All supply plugs of an industrial robot meet at the rear of its base, in a dust-tight housing open only toward the base, where a 4 mm steel frame with a 264 x 148 mm opening is welded on. From the middle of the outer panel (x across, y up) it takes a motor connector at 65, 0 needing a 36 x 112 mm window and four M4 screws 16 and 65 mm off its centre; at x = 112, sockets of 25 mm at y = 50 and 16 mm at 12 and -20, and an M8 earth stud at -52. A 156 x 136 mm circuit board centred at -42, 0 stands on ten 4.2 mm press-in spacers, at ±72 and ±23 by ±62 and at ±72, 0 from its centre. Room is 320 x 200 x 130 mm; 400 a year.

Everything mounts on one panel, so the box is a tray with that panel as its floor. It is cut by laser from 2 mm DC01, which folds without cracking over a 2 mm radius and welds well. At 400 a year a folding press beats a drawing tool.

The tray is 300 x 190 mm and 116 mm deep, which leaves room for the cores to turn from the connector toward the open side. The floor takes the board and the connector side by side.

The four walls meet edge to edge at the corners and are welded down to the floor; small reliefs end the bends there, and the weld closes them. All openings are cut in the flat sheet, before folding. The box is painted after welding, so the seams are covered too. Only round the earth stud's hole are both faces masked, 20 mm across: its lug and nut must press on bare steel, or the paint would keep the box from being earthed.

CAD program (CadQuery, mm):

```python
"""Connector box. Its walls meet corner to corner, and are welded tight down to the floor."""

import cadquery as cq


def corners(u, v):
    return [(u, v), (-u, v), (-u, -v), (u, -v)]


BOX = dict(width=300, height=190, depth=116, thick=2, radius=2)
BOARD_AT = (-42, 0, 10)
BOARD_HOLES = corners(72, 62) + corners(23, 62) + [(72, 0), (-72, 0)]
MOTOR_INLET, MOTOR_INLET_WINDOW = (65, 0), (36, 112)  # heavy-duty housing, size 24 B
INLET_BOLTS = [(MOTOR_INLET[0] + u, v) for u, v in corners(16, 65)]
DATA_INLET, TOOL_INLET, AIR_INLET, EARTH_STUD = (112, 50), (112, 12), (112, -20), (112, -52)

BOX_HOLES = [(*DATA_INLET, 25.3), (*TOOL_INLET, 16.3), (*AIR_INLET, 16.3), (*EARTH_STUD, 8.4), *[(u, v, 4.5) for u, v in INLET_BOLTS],
             *[(BOARD_AT[0] + u, v, 4.2) for u, v in BOARD_HOLES]]
BOX_SEAM, BOX_RELIEF = BOX["thick"] + 0.2, BOX["thick"] + BOX["radius"] + 0.5  # from an outer corner to a wall's edge, and to a bend's end

t, r, deep = BOX["thick"], BOX["radius"], BOX["depth"]
w, h = BOX["width"] / 2, BOX["height"] / 2


def bent(half, across, plane):
    """The floor with two opposite walls bent up from it; the walls widen above the bends."""
    outer = r + t
    strip = (
        cq.Workplane(plane)
        .moveTo(-half, deep)
        .lineTo(-half, outer)
        .tangentArcPoint((outer, -outer))
        .lineTo(half - outer, 0)
        .tangentArcPoint((outer, outer))
        .lineTo(half, deep)
        .lineTo(half - t, deep)
        .lineTo(half - t, outer)
        .tangentArcPoint((-r, -r))
        .lineTo(-half + outer, t)
        .tangentArcPoint((-r, r))
        .lineTo(-half + t, deep)
        .close()
        .extrude(across - BOX_RELIEF, both=True)
    )
    walls = (
        cq.Workplane(plane)
        .pushPoints([(s * (half - t / 2), (deep + BOX_RELIEF) / 2) for s in (1, -1)])
        .rect(t, deep - BOX_RELIEF)
        .extrude(across - BOX_SEAM, both=True)
    )
    return strip.union(walls)


window = (
    cq.Workplane("XY")
    .center(*MOTOR_INLET)
    .rect(*MOTOR_INLET_WINDOW)
    .extrude(t)
    .edges("|Z")
    .fillet(3)
)

holes = cq.Workplane("XY")
for u, v, d in BOX_HOLES:
    holes = holes.moveTo(u, v).circle(d / 2)
holes = holes.extrude(t)

result = bent(w, h, "XZ").union(bent(h, w, "YZ")).cut(window).cut(holes)
```
